In a robot's gear case, an idler shaft runs in two bushes whose bearings sit 0.2 mm off centre. Turning both bushes alike sets the gear play, and this part must tie them together and let a fitter turn them. Measured from the outer face of the front bush, the rear bush's outer face is at 80 mm. Each bush has a floor 2.5 mm thick with a hexagon socket, 4.1 mm across flats, in line with the shaft. Between them the shaft turns round the part with a 5.2 mm bore, in oil. The fitter's socket key comes in from the rear through a port, which a plug later closes up to 85.5 mm. Only hand torque acts, once, before the bushes are bonded. The yearly need is 400.

Bright hexagon bar already has the shape this job needs, so I saw it to length and machine nothing. The material is C45.

At 4 mm across flats it slides into both sockets with 0.1 mm of play. Its corners measure 4.62 mm, which leaves 0.29 mm all round in the turning shaft.

That play lets a bush lag by about 2.6°. With 0.2 mm of eccentricity this shifts the bearing by at most 0.2 × sin 2.6° = 0.009 mm. Turning from one end also takes up the play on the same side in both sockets, so the shaft stays parallel.

The rod is 84 mm long: 80 mm from outer face to outer face, and 4 mm standing out at the rear for the socket key. The plug then clears its end by 1.5 mm.

The model, in FreeCAD:

```python
"""Setting rod."""

import math

import FreeCAD as App
import Part
from FreeCAD import Vector

ROD_FLATS = 4
ROD_L = 84

corner_r = ROD_FLATS / 2 / math.cos(math.radians(30))
corners = [
    Vector(corner_r * math.cos(math.radians(a)), corner_r * math.sin(math.radians(a)), 0)
    for a in range(0, 360, 60)
]
hexagon = Part.Face(Part.makePolygon(corners + [corners[0]]))
piece = hexagon.extrude(Vector(0, 0, ROD_L))

result = piece
Part.show(result)
```
